The shell guides, latches and shields an SFP+ module (14×8.95 opening, rear at x 47.5), holds its triangular 2.65×2.6×0.65 post, face at x 2.5, against 90 N, and pushes it out with 11.5 to 22 N. From the mouth's lower middle, the board lies at z -0.25 with 1.05 holes at y 7.125 (x 11.5, 21.5, 31.5, 41.5), y -7.125 (5 further back) and (11.5, -1.45), (31.5, 1.45), (31.5, -3.95); 0.95 holes at y ±7.125 (x 34.2, 39, 43.9) and x 48.6 (y 0, ±4.8); and a connector from x 32 to 48. A sink's 27.1×8.6 boss passes the roof at x 29.25; its clip's four 2.6×2 windows (x 19 and 39.5, z 7.6) pull up 12 N, and the clip's lower edge, at z 5.65, needs a stop below it for when it is pushed on; grounding springs with 0.6 holes sit at x 0.7, pitch 2.4, six above, four a side, and below at y ±3.6 and ±6; 200,000 yearly.

Pin rows 14.25 apart round a 14 mm port fix the sheet at 0.25, with the pins straight in the walls. I fold the shell from one blank of hard nickel silver in a progressive die; it springs well and its cut edges need no plating.

The floor folds from one wall and locks to the other with three windowed tabs, and it ends at 30.8 to leave the connector free. A tongue in it carries the latch window: 90 / (2 x 0.92 x 0.25) = 196 MPa beside the window, against a yield of about 590. The upper rear corners of the walls become the leaves that push the module out.

Eight eyed pins, 1.27 across, press into the 1.05 holes. The roof's opening is 27.5 x 9, which leaves the boss 0.2 each way. Hard strip won't stretch, so the catches for the clip and tabs are lances with one free end, 0.3 high. Half-sheared pips of 0.5 locate the grounding springs.

CAD program (CadQuery, mm):

```python
"""Cage body."""

from math import cos, radians, sin, tan
import cadquery as cq

T, BEND_R = 0.25, 0.25
PORT_W, PORT_H, LENGTH = 14, 8.95, 48.7
HALF_W, HEIGHT, FOLD = PORT_W / 2 + T, PORT_H + 2 * T, BEND_R + T
WALL_Y, WALL_END = HALF_W - T / 2, LENGTH - FOLD
FLAT_W, FLAT_H = 2 * (HALF_W - FOLD), HEIGHT - 2 * FOLD
NEAR, FAR = -1, 1
SEAM, LAP_GAP, PLAY, RELIEF, SMALL_R, CORNER_R = 0.01, 0.05, 0.1, 0.3, 0.2, 0.5
LAP_Y = WALL_Y + T + LAP_GAP
OPENING = (27.5, 9)  # in the roof
PIN_FIRST, PIN_PITCH, PIN_COUNT = 11.5, 10, 4
PIN_L, PIN_NECK, PIN_BELLY, PIN_TIP, BELLY_R = 3, 0.9, 1.4, 0.5, 2
SHOULDER_W, STANDOFF, EYE = 2.2, 0.25, (2.1, 0.5)
PIN_DROP, NECK_Z, BELLY_Z = STANDOFF + PIN_L, -0.6, -1.65
EYED_X = {side: [PIN_FIRST + PIN_PITCH * (i + (side == NEAR) / 2) for i in range(PIN_COUNT)] for side in (NEAR, FAR)}
GROUND_X, GROUND_Y, GROUND_W, GROUND_L = (34.2, 39, 43.9), (-4.8, 0, 4.8), 0.6, 1.4
FLOOR_PIN_W, FLOOR_PIN_BOW = 0.7, 0.3
FLOOR_PINS = [(EYED_X[FAR][0], -1.45), (EYED_X[FAR][2], 1.45), (EYED_X[FAR][2], -3.95)]
REAR_W, CORNER_X = 12.8, 46.3
FLAP_X, FLAP_Z, FLAP_HEEL, FLAP_WINDOW = 44, (1.6, 4.5), 47, (45.35, 3.05, 1.5, 1.4)
KICK_Z, KICK_X = (5.55, 8.6), 48
KICK_KNEE, KICK_TIP = 6.2, (45.9, 3)
FLOOR_END, FLOOR_TAPER_X, FLOOR_TAPER_Y, FLOOR_EDGE = 30.8, 29.8, 2.2, 6.9
FLOOR_WINDOW, CUTOUT_W, CUTOUT_Y, CUTOUT_SLANTS = (4.6, 2.5), 3.2, 3, (0.7, 0)
FOLD_SLOTS = [(1.5, 3.8), (4.3, 6.5)]
HOOK_X, HOOK_Y = (2.75, 4.75), 6.1  # a tab of the near wall, clinched under the floor at the mouth
WIDE_TAB, NARROW_TAB = (4.6, (2, 2.2, 1.5)), (2.5, (2.35, 1.5, 1.2))  # width, and the window's z, width and height
TABS = [(11, *WIDE_TAB), (20.2, *WIDE_TAB), (29.15, *NARROW_TAB)]
TAB_ENDS = [(x - w / 2, x + w / 2) for x, w, _ in TABS]
TAB_SEAT, TAB_KNEE, TAB_TOP, TAB_FLARE, TAB_UNDERCUT = 0.37, 3.4, 4, 0.3, 1.1
STRAP_LOW, STRAP_WAIST, STRAP_TOP = 1, 1.85, 3.1
ARCH_L, ARCH_H = 2.2, 0.5  # its rear foot is sheared from the next tab, as hard strip won't stretch to an arch
TONGUE_W, TONGUE_ROOT, TONGUE_KNEE, TONGUE_RISE, NOTCH_W, NOTCH_R = 5, 6.5, 6.2, 8, 6, 0.8
LIP_X, LIP_L, LIP_FALL, LIP_R = 1.6, 1.15, 35, 0.75
LATCH_X = 2.35
LATCH_W = 3.5
LATCH_L = 3.3
LATCH_RISE = (TONGUE_KNEE - LATCH_X) * tan(radians(TONGUE_RISE))
CATCH_L, CATCH_H, CATCH_PLAY = 1.2, LAP_GAP + T, 0.03  # all are stepped lances with a free end, as hard strip won't stretch to a dome
CATCH_REACH = CATCH_L / 2 - CATCH_H * tan(radians(45 / 2))
STOP_Z, BRIDGE_L, BRIDGE_W, BRIDGE_H = 4.8, 2.4, 0.75, 0.4
BRIDGE_GAP = 0.2  # its rear foot is sheared from the wall and draws in, as hard strip won't stretch to a bridge
FOIL = 0.05
BAND = 0.9
FINGER_PITCH = 2.4
TOP_FINGERS = 6
SIDE_FINGERS = 4
PIP_X = 0.7
PIP_D = 0.5
SINK_X = 29.25
CLIP_WINDOW_X, CLIP_WINDOW_Z, CLIP_WINDOW = (-10.25, 10.25), 7.6, (2.6, 2)


def spaced(pitch, count):
    return [pitch * (i - (count - 1) / 2) for i in range(count)]


def mirrored(half):
    """The points of a symmetric outline or path, from those on its +u side."""
    return half + [(-u, *rest) for u, *rest in reversed(half)]


def outline(corners):
    """A sketch from its corners (u, v, radius)."""
    points, rounds = [cq.Vector(u, v, 0) for u, v, _ in corners], []
    for before, p, after, (*_, r) in zip(points[-1:] + points, points, points[1:] + points[:1], corners):
        a, b = (p - before).normalized(), (after - p).normalized()
        reach = r * tan(a.getAngle(b) / 2)
        rounds.append((p - a * reach, a, p + b * reach))
    edges = []
    for last, arc in zip(rounds[-1:] + rounds, rounds):
        if last[2] != arc[0]:
            edges.append(cq.Edge.makeLine(last[2], arc[0]))
        if arc[0] != arc[2]:
            edges.append(cq.Edge.makeTangentArc(*arc))
    return cq.Sketch().face(cq.Wire.assembleEdges(edges))


def patch(us, vs, r=0):
    """A rectangle between two pairs of coordinates."""
    return outline([(us[0], vs[0], r), (us[1], vs[0], r), (us[1], vs[1], r), (us[0], vs[1], r)])


def window(u, v, w, h, r):
    """A rounded rectangle about its centre."""
    return patch((u - w / 2, u + w / 2), (v - h / 2, v + h / 2), r)


def plate(workplane, *shapes, thickness=T):
    """Flat sheet whose middle lies in the workplane."""
    return workplane.workplane(offset=-thickness / 2).placeSketch(*shapes).extrude(thickness)


def bent(workplane, path, width, radii=None):
    """Bent sheet whose middle follows the path, with an inside radius at each corner."""
    points = [cq.Vector(u, v, 0) for u, v in path]
    ways = [(b - a).normalized() for a, b in zip(points, points[1:])]
    radii, left, right = radii or [BEND_R] * (len(path) - 2), [], []
    for p, a, b, r in zip(points, ways[:1] + ways, ways + ways[-1:], [0, *radii, 0]):
        mitre = cq.Vector(-a.y - b.y, a.x + b.x, 0) * (T / 2 / (1 + a.dot(b)))
        for skin, hand in ((left, 1), (right, -1)):
            corner = p + mitre * hand
            skin.append((corner.x, corner.y, r + T * (a.cross(b).z * hand < 0)))
    return plate(workplane, outline(right + left[::-1]), thickness=width)


def joined(parts):
    """One body from several sheets."""
    first, *rest = [shape for part in parts for shape in part.vals()]
    return cq.Workplane(obj=first.fuse(*rest).clean())


def at_x(x, y=0):
    return cq.Workplane("YZ", origin=(x, y, 0))


def at_y(y, x=0):
    return cq.Workplane("XZ", origin=(x, y, 0))


def at_z(z):
    return cq.Workplane("XY", origin=(0, 0, z))


def site(side, x, z, toward=(0, 0, 1)):
    """A place on the outer face of a side wall; its own y points along toward."""
    across = cq.Vector(toward).cross(cq.Vector(0, side, 0))
    return cq.Location(cq.Plane((x, side * HALF_W, z), across, (0, side, 0)))


def catch_sites():
    """Place and width of each lanced catch; its free edge lies at the edge of the window that it holds."""
    back, (fx, fz, fw, fh), (cw, ch) = CATCH_REACH + CATCH_PLAY, FLAP_WINDOW, CLIP_WINDOW
    return ([(site(NEAR, x, z + h / 2 - back), w - 2 * PLAY) for x, _, (z, w, h) in TABS]
            + [(site(side, fx - fw / 2 + back, fz, (-1, 0, 0)), fh - RELIEF) for side in (NEAR, FAR)]
            + [(site(side, SINK_X + x, CLIP_WINDOW_Z - ch / 2 + CATCH_REACH, (0, 0, -1)), cw - RELIEF)
               for side in (NEAR, FAR) for x in CLIP_WINDOW_X])


BRIDGE_SITES = [site(side, SINK_X + x, STOP_Z, (1, 0, 0)) for side in (NEAR, FAR) for x in CLIP_WINDOW_X]
ROOF = cq.Location(cq.Plane((0, 0, HEIGHT), (1, 0, 0), (0, 0, 1)))
FLOOR = cq.Location(cq.Plane((0, 0, 0), (1, 0, 0), (0, 0, -1)))
SIDES = [cq.Location(cq.Plane((0, side * HALF_W, HEIGHT / 2), (1, 0, 0), (0, side, 0))) for side in (NEAR, FAR)]
PANELS = [(ROOF, TOP_FINGERS)] + [(face, SIDE_FINGERS) for face in SIDES]
FLOOR_PIPS = [v for v in spaced(FINGER_PITCH, TOP_FINGERS) if abs(v) > NOTCH_W / 2]
PIP_SITES = [face * cq.Location((PIP_X, v, 0)) for face, count in PANELS for v in spaced(FINGER_PITCH, count)]
PIP_SITES += [FLOOR * cq.Location((PIP_X, v, 0)) for v in FLOOR_PIPS]


def catch(w):
    root, top = -CATCH_L / 2, CATCH_H - T / 2
    path = [(root - T, -T / 2), (root, -T / 2), (root + CATCH_H, top), (CATCH_REACH, top)]
    return at_z(-T / 2).box(w, CATCH_L, T), bent(at_x(0), path, w)


def bridge():
    foot, slot = -BRIDGE_L / 2, BRIDGE_L + 2 * BRIDGE_GAP
    path = [(foot - T, -T / 2), *mirrored([(foot, -T / 2), (foot + BRIDGE_H, BRIDGE_H - T / 2)])]
    return at_z(-T / 2).box(BRIDGE_W, slot, T), bent(at_x(0), path, BRIDGE_W)


def pip():
    peg = cq.Workplane().cylinder(2 * FOIL, PIP_D / 2)
    return peg.translate((0, 0, -T)), peg


def eyed_pin():
    pin = outline(mirrored([(PIN_TIP / 2, -PIN_DROP, SMALL_R), (PIN_BELLY / 2, BELLY_Z, BELLY_R), (PIN_NECK / 2, NECK_Z, 0),
                            (PIN_NECK / 2, -STANDOFF, 0), (SHOULDER_W / 2, -STANDOFF, SMALL_R), (SHOULDER_W / 2, FOLD + T, 0)]))
    return pin.push([(0, BELLY_Z)]).slot(EYE[0] - EYE[1], EYE[1], 90, mode="s")


def ground_pin():
    return outline(mirrored([(GROUND_W / 2, -GROUND_L, T), (GROUND_W / 2, 0, 0)]))


def rear_wall():
    """Folded down from the roof; two flaps turn forward over the side walls."""
    x, (low, top) = LENGTH - T / 2, FLAP_Z
    flap = outline([(WALL_END, 0, 0), (WALL_END, top, 0), (FLAP_X, top, CORNER_R), (FLAP_X, low, CORNER_R),
                    (FLAP_HEEL, low, SMALL_R), (FLAP_HEEL, 0, SMALL_R)])
    opening = window(*FLAP_WINDOW, T / 2)
    return joined([
        bent(at_y(0), [(CORNER_X, HEIGHT - T / 2), (x, HEIGHT - T / 2), (x, top)], REAR_W),
        bent(at_z(top / 2), [(WALL_END - T, -LAP_Y), (x, -LAP_Y), (x, LAP_Y), (WALL_END - T, LAP_Y)], top),
        *[plate(at_y(side * LAP_Y), flap).cut(plate(at_y(side * LAP_Y), opening)) for side in (NEAR, FAR)],
        *[plate(at_x(x, y), ground_pin()) for y in GROUND_Y],
    ])


def floor_pin(hand):
    """A pin bent down from the floor; its bow leans lightly on the wall of its hole."""
    w, bow = FLOOR_PIN_W / 2, hand * FLOOR_PIN_BOW
    leg = outline([(w, NECK_Z, 0), (-w, NECK_Z, 0), (bow - w, BELLY_Z, BELLY_R), (-PIN_TIP / 2, -PIN_DROP, SMALL_R),
                   (PIN_TIP / 2, -PIN_DROP, SMALL_R), (bow + w, BELLY_Z, BELLY_R)])
    return bent(at_y(0), [(-FLOOR_PIN_W, T / 2), (0, T / 2), (0, NECK_Z)], FLOOR_PIN_W).union(plate(at_x(0), leg))


def latch_notch(depth):
    """The notch round the latch, with rounded corners at the mouth and a round end on each side of the tongue."""
    r = (NOTCH_W - TONGUE_W) / 4
    half = [(-FOLD, NOTCH_W, 0), (0, NOTCH_W, 0), (0, NOTCH_W / 2, NOTCH_R),
            (depth + r, NOTCH_W / 2, r), (depth + r, TONGUE_W / 2, r), (depth, TONGUE_W / 2, 0)]
    return outline([(x, -y, r) for x, y, r in half] + half[::-1])


def latch_tongue():
    """It rises into the port, and its lip falls again as a lead-in."""
    rise, fall = radians(TONGUE_RISE), radians(LIP_FALL)
    crest = (LIP_X, T / 2 + (TONGUE_KNEE - LIP_X) * tan(rise))
    tip = (LIP_X - LIP_L * cos(fall), crest[1] - LIP_L * sin(fall))
    slope = cq.Workplane(cq.Plane((LATCH_X, 0, T / 2 + LATCH_RISE), (cos(rise), 0, -sin(rise)), (sin(rise), 0, cos(rise))))
    # The two short edges at the end of the lip
    tip_corners = cq.selectors.BoxSelector((tip[0] - SEAM, -TONGUE_W, tip[1] - SEAM), (tip[0] + SEAM, TONGUE_W, tip[1] + SEAM))
    return (
        bent(at_y(0), [(TONGUE_ROOT, T / 2), (TONGUE_KNEE, T / 2), crest, tip], TONGUE_W, [LIP_R] * 2)
        .edges(tip_corners)
        .fillet(CORNER_R)
        .cut(plate(slope, outline([(0, -LATCH_W / 2, T), (LATCH_L, 0, T), (0, LATCH_W / 2, T)]), thickness=2 * T))
    )


def flange():
    """Flared tabs with windows, bent up outside the near wall, with an arched strap from each to the next."""
    path = [(-FLOOR_EDGE, T / 2), (-LAP_Y, T / 2), (-LAP_Y, TAB_KNEE), (-LAP_Y - TAB_FLARE, TAB_TOP)]
    tabs = [bent(at_x(x), path, w) for x, w, _ in TABS]
    for (_, x0), pin in zip(TAB_ENDS[:-1], EYED_X[NEAR]):
        step = pin - SHOULDER_W / 2 - RELIEF
        tabs.append(plate(at_y(-LAP_Y), outline([(x0, STRAP_LOW, 0), (step, STRAP_LOW, SMALL_R), (step, STRAP_TOP, 0), (x0, STRAP_TOP, 0)])))
        bump = [(pin + u, -LAP_Y - v) for u, v in mirrored([(ARCH_L / 2, 0), (ARCH_L / 2 - ARCH_H, ARCH_H)])]
        tabs.append(bent(at_z((STRAP_WAIST + STRAP_TOP) / 2), bump + [(step, -LAP_Y)], STRAP_TOP - STRAP_WAIST))
    undercut = patch((TAB_ENDS[-1][1] - TAB_UNDERCUT, FLOOR_END), (-T, STRAP_LOW))
    windows = [window(x, z, w, h, PLAY) for x, _, (z, w, h) in TABS]
    return joined(tabs).cut(plate(at_y(-LAP_Y), undercut, *windows, thickness=4 * FOLD))


def floor():
    """It ends before the connector's bay. At the mouth the near wall stands on two lands of its edge, with the hook between them."""
    (h0, h1), edge = HOOK_X, FLAT_W / 2
    lands = [(BAND, h0), (h1, TAB_ENDS[0][0])]
    cutouts = [outline([(FLOOR_END, FLOOR_TAPER_Y, 0), (FLOOR_END, PORT_W, 0), (FLOOR_TAPER_X, PORT_W, 0), (FLOOR_TAPER_X, edge, 0)])]
    for x, slant in zip(EYED_X[FAR], CUTOUT_SLANTS):
        x0, x1 = x - CUTOUT_W / 2, x + CUTOUT_W / 2
        cutouts.append(outline([(x0, PORT_W, 0), (x0, edge - T, 0), (x0 + slant, CUTOUT_Y, CORNER_R), (x1, CUTOUT_Y, CORNER_R), (x1, PORT_W, 0)]))
    cutouts.append(window(FLOOR_PINS[0][0] - FLOOR_PIN_W + FLOOR_WINDOW[0] / 2, FLOOR_PINS[0][1], *FLOOR_WINDOW, RELIEF))
    cutouts += [latch_notch(TONGUE_ROOT), patch((h0 - RELIEF, h1 + RELIEF), (-HALF_W, -edge))]
    bottom = (
        bent(at_x(FLOOR_END / 2), [(-FLOOR_EDGE, T / 2), (WALL_Y, T / 2), (WALL_Y, FOLD + T)], FLOOR_END)
        .union(cq.Workplane().placeSketch(*[patch((x0 + RELIEF, x1 - RELIEF), (-HALF_W, -edge), PLAY) for x0, x1 in lands]).extrude(T))
        .cut(cq.Workplane().placeSketch(*cutouts).extrude(FOLD + T))
        .cut(cq.Workplane().placeSketch(*[patch(xs, (edge, PORT_W)) for xs in FOLD_SLOTS]).extrude(FOLD))
    )
    pins = [floor_pin(1 if y < 0 else -1).translate((x, y, 0)) for x, y in FLOOR_PINS]
    return joined([bottom, latch_tongue(), flange(), *pins])


def body_sheet():
    """The body as cut and folded, without its forms."""
    section = [(-WALL_Y, T + SEAM), (-WALL_Y, HEIGHT - T / 2), (WALL_Y, HEIGHT - T / 2), (WALL_Y, FOLD + T)]
    hook = [(-WALL_Y, FOLD), (-WALL_Y, -SEAM - T / 2), (-HOOK_Y, -SEAM - T / 2)]
    body = bent(at_x(WALL_END / 2), section, WALL_END)
    # Notches seat the near wall in the bends of the flange
    body = body.cut(plate(at_y(-WALL_Y), *[patch((x0 - PLAY, x1 + PLAY), (0, TAB_SEAT), PLAY) for x0, x1 in TAB_ENDS]))
    # Opening for the sink's boss
    body = body.cut(plate(at_z(HEIGHT - T / 2), window(SINK_X, 0, *OPENING, RELIEF)))
    parts = [bent(at_x(sum(HOOK_X) / 2), hook, HOOK_X[1] - HOOK_X[0])]
    for side in (NEAR, FAR):
        # The walls reach lower along the connector's bay; their upper rear corners are cut free as kick-out springs
        parts.append(plate(at_y(side * WALL_Y), patch((FLOOR_END + RELIEF, WALL_END), (0, FOLD + T))))
        corner = patch((CORNER_X, LENGTH), (KICK_Z[0] - FOLD, HEIGHT + FOLD), SMALL_R)
        body = body.cut(plate(at_y(side * HALF_W), corner, thickness=2 * HALF_W - REAR_W))
        kick = [(x, side * y) for x, y in [(CORNER_X, WALL_Y), (KICK_X, WALL_Y), (KICK_X, KICK_KNEE), KICK_TIP]]
        parts.append(bent(at_z(sum(KICK_Z) / 2), kick, KICK_Z[1] - KICK_Z[0]))
        for xs, pin in ((EYED_X[side], eyed_pin()), (GROUND_X, ground_pin())):
            parts += [plate(at_y(side * WALL_Y, x), pin) for x in xs]
    return joined([body, *parts, rear_wall(), floor()])


forms = [(place, catch(w)) for place, w in catch_sites()]
for sites, form in ((BRIDGE_SITES, bridge()), (PIP_SITES, pip())):
    forms += [(place, form) for place in sites]

result = (
    body_sheet()
    .cut(cq.Compound.makeCompound([taken.val().moved(place) for place, (taken, _) in forms]))
    .union(cq.Compound.makeCompound([raised.val().moved(place) for place, (_, raised) in forms]))
)
```
